- Job: joins three bars at each corner of an open guard frame round a machine bed.
- Neighbours: three 40 × 40 mm slot-profile bars at right angles. Their centre lines meet in one point, the datum, and each bar ends 20 mm from it.
- Each bar has an M8 thread, 26 mm deep, in the centre of its end.
- The bars are joined one after the other, so each joint must be reachable when the others are closed.
- Nothing may stand proud of the bars' outer faces; people brush past.
- Load: staff leaning on the frame. No machine forces.
- Dry indoor hall.
- 16 needed a year.

Three bars that end 20 mm from a common point leave a 40 mm cube, so I saw one from 6061 bar and drill it; a cast corner would need a tool for 16 pieces. Each bar gets one M8 countersunk screw along its own axis. It enters from the far face through an 18.5 mm recess, 33 mm deep, and its head seats in the last 7 mm of wall. A 25 mm screw then has about 18 mm of thread in the bar, over twice its diameter.

The three recesses cross in the middle. They reach 9.25 mm from the centre lines, while the heads start at 13 mm, so a tightened screw never blocks the driver's way to the next. All heads lie deep inside the cube, and the outer faces stay flush with the bars. Saw and drill, though, leave the cube's edges and the rims of its recesses sharp, and these would scratch people who brush past. So I have the cubes tumbled after drilling, until every outer edge and rim is broken by at least 0.3 mm.

The model, in CadQuery:

```python
"""Corner cube. Tumbled after drilling, until every outer edge and rim is broken by at least 0.3 mm; the model leaves them sharp."""

import math
import cadquery as cq

XP = cq.Vector(1, 0, 0)
YP = cq.Vector(0, 1, 0)
ZP = cq.Vector(0, 0, 1)
CLEAR = {3: 3.4, 4: 4.5, 5: 5.5, 6: 6.6, 8: 9, 10: 11, 12: 13.5}
DRILL_POINT = 118
CONE_D = 18.5
SMALL = 40
CUBE_WALL = 7


def countersunk(at, along, depth, recess=0):
    """For an M8 screw whose head lies flush, or at the floor of a recess."""
    floor = at + along * recess
    cutters = [
        cq.Solid.makeCylinder(CLEAR[8] / 2, depth - recess, floor, along),
        cq.Solid.makeCone(CONE_D / 2, 1, CONE_D / 2 - 1, floor, along),
    ]
    if recess:
        end = recess + 0.5
        point = CONE_D / 2 / math.tan(math.radians(DRILL_POINT / 2))
        cutters.append(cq.Solid.makeCylinder(CONE_D / 2, end, at, along))
        cutters.append(cq.Solid.makeCone(CONE_D / 2, 0, point, at + along * end, along))
    return cutters


CUBE_BORES = [b for way in (XP, YP, ZP) for b in countersunk(way * (-SMALL / 2), way, SMALL, SMALL - CUBE_WALL)]

cube = cq.Workplane("XY").box(SMALL, SMALL, SMALL)

result = cq.Workplane(obj=cube.val().cut(*CUBE_BORES).clean())
```
